Two of these, 10,000 a year, hold the gearmotors of a 365 g classroom robot car from their inner sides. Datum: the axle; x rearward, y up.
- Gearmotor's flat inner face: 3.1 mm through holes at x = -20.5, y = ±8.75; a peg 4 mm across, 2 long, at (-11, 0).
- M3 screws come through from the wheel side and reach 8.2 mm past that face. No spanner gets in behind; the opposite gearmotor is 25.4 mm away.
- Deck above: underside at y = 11.5, 3 mm thick, holes for M3 x 10 screws at x = ±6, and a slot 10.3 x 6.3 mm at x = -20.5.
- Wheel load: 16 N up, 38 mm outboard of the gearmotor's inner face.
- Floor at y = -33. A sudden reversal lifts the nose. This part must stop the car tipping backward within 15 degrees, yet ride at least 8 mm clear in normal running. It may reach 60 mm behind the axle.

With no spanner access, the part itself has to hold the threads, and plastic sheet would strip. It is laser-cut from 6 mm aluminium 6061, then drilled and tapped. The long screws get the full 6 mm of thread and end 2.2 mm beyond it.

A tenon 10 mm long and 2.2 high rises into the deck's slot, and the top edge bears on the deck from there to 9 mm behind the axle. Two M3 threads, 8.5 mm deep, enter that edge. The wheel load tilts the part about its outer edge: 16 x 38 / 3 = 200 N, or 100 N a screw. A 4.3 mm hole takes the peg.

A tail 6 mm wide slopes down to a round tip centred 46 mm behind the axle, 10 mm above the floor. It touches at 13 degrees. Even 20 N on one tip gives 20 x 35 / 36 = 19 MPa, far below yield.

The part in FreeCAD (millimetres):

```python
"""Motor bracket."""

import math
import FreeCAD as App
import Part
from FreeCAD import Vector

SIDES = (1, -1)
TYRE_D = 66
AXLE_Z = TYRE_D / 2
BOX_W = 22.5
MOUNT_X = -20.5
MOUNT_PITCH = 17.5  # TT gearmotor mounting, two M3
PEG_X = -11
PEG_D = 4
BOX_PLAY = 0.25  # between gearbox and deck, so that the bracket alone places the gearmotor
DECK_Z = AXLE_Z + BOX_W / 2 + BOX_PLAY
TAB_W = 10
TAB_FOOT = 13.25
BRACKET_T = 6
BRACKET_TOP = DECK_Z - AXLE_Z
BRACKET_REAR, BRACKET_BELLY, BRACKET_KNEE = 11, -1, -4
BRACKET_SCREWS = (-6, 6)
BRACKET_THREAD, BRACKET_DRILLED, TAP_DRILL = 8.5, 9.5, 2.5
TENON_H = 2.2
PEG_HOLE = PEG_D + 0.3
TAIL_W, TAIL_REACH, TAIL_LIFT = 6, 46, 10  # it meets the floor when a sudden reversal has lifted the nose by 13 degrees
MOUNT_AT = [(MOUNT_X, s * MOUNT_PITCH / 2) for s in SIDES]


def bracket_outline():
    """A tenon for the deck's mortise, a top edge that bears on the deck, and a tail that keeps the car from going over backward."""
    front, back, top, r = MOUNT_X - TAB_W / 2, MOUNT_X + TAB_W / 2, BRACKET_TOP, TAIL_W / 2
    root, tip = Vector(BRACKET_REAR - TAIL_W, BRACKET_BELLY + TAIL_W, 0), Vector(TAIL_REACH, TAIL_LIFT + r - AXLE_Z, 0)
    thickness = Vector(0, 0, BRACKET_T)

    points = [(front, -TAB_FOOT), (back, -TAB_FOOT), (BRACKET_KNEE, BRACKET_BELLY), (BRACKET_REAR, BRACKET_BELLY), (BRACKET_REAR, top),
              (back, top), (back, top + TENON_H), (front, top + TENON_H)]
    plate = Part.Face(Part.makePolygon([Vector(x, y, 0) for x, y in points + points[:1]])).extrude(thickness)

    along = (tip - root).normalize() * r
    side = Vector(-along.y, along.x, 0)
    tail = Part.Face(Part.Wire([
        Part.LineSegment(root - side, tip - side).toShape(),
        Part.Arc(tip - side, tip + along, tip + side).toShape(),
        Part.LineSegment(tip + side, root + side).toShape(),
        Part.LineSegment(root + side, root - side).toShape(),
    ])).extrude(thickness)

    outline = plate.fuse(tail).removeSplitter()
    outline.translate(Vector(0, 0, -BRACKET_T / 2))

    # only the upright edges have their centre at mid-thickness
    corners = []
    for e in outline.Edges:
        c = e.CenterOfMass
        if abs(c.z) < 0.1 and c.y < top + 0.1 and c.x < BRACKET_REAR + 1 and math.dist((c.x, c.y), (back, top)) > 1:
            corners.append(e)
    outline = outline.makeFillet(2, corners)
    tenon = [e for e in outline.Edges if abs(e.CenterOfMass.z) < 0.1 and e.CenterOfMass.y > top + TENON_H - 0.1]
    return outline.makeChamfer(0.6, tenon)


bracket = bracket_outline()
holes = []
for x, y in MOUNT_AT:  # tapped M3
    holes.append(Part.makeCylinder(1.5, BRACKET_T + 2, Vector(x, y, -BRACKET_T / 2 - 1)))
holes.append(Part.makeCylinder(PEG_HOLE / 2, BRACKET_T + 2, Vector(PEG_X, 0, -BRACKET_T / 2 - 1)))
for hole in holes:
    bracket = bracket.cut(hole)
for x in BRACKET_SCREWS:  # tapped M3
    at, down = Vector(x, BRACKET_TOP, 0), Vector(0, -1, 0)
    bracket = bracket.cut(Part.makeCylinder(1.5, BRACKET_THREAD, at, down))
    bracket = bracket.cut(Part.makeCylinder(TAP_DRILL / 2, BRACKET_DRILLED, at, down))

result = bracket
Part.show(result)
```
